Each road wheel leg of a tracked robot hangs under a hollow beam, and this part goes between the two. The beam is 120 mm wide with 5 mm walls and 6 mm corner radii; the leg's top is 38 mm across the beam and 70 along it, and its middle lies 9 mm outward of the beam's. The leg brings up to 2.9 kN straight from below, or 1.5 kN together with 0.9 kN sideways at the floor, 237 mm under the joint; the wheels' rims turn 25 mm below the beam's underside, and twelve are needed a year.

A leg welded straight to the beam would stand on a thin wall. The sideways load makes 0.9 kN × 237 mm = 213 N m, which the beam's two webs, 115 mm apart, resist with about 1.85 kN each. The 1.5 kN from below can add 0.63 kN at the farther web. From the leg's edge to that web is 47.5 mm, so 118 N m bends whatever lies between. Over 80 mm of length, the 5 mm wall alone would see about 350 MPa. A plate of 12.7 mm sees about 55.

So the pad is a rectangle of 5052 plate, laser-cut and welded. It is 108 mm wide, the beam's whole flat between its corner radii, so its edges end near the webs. It is 80 mm long, which leaves 5 mm before and behind the leg for a weld bead. Its thickness still leaves about 12 mm over the wheels.

CAD program (CadQuery, mm):

```python
"""Leg pad."""

import cadquery as cq

PLATE_13 = 12.7
EYE_PAD = 80  # this part's length along the beam
BEAM_W = 120
BEAM_R = 6

BEAM_FLAT = BEAM_W - 2 * BEAM_R

pad = (
    cq.Workplane("XY")
    .box(BEAM_FLAT, EYE_PAD, PLATE_13, centered=(True, True, False))
    .edges("|Z")
    .fillet(2)
)

result = pad
```
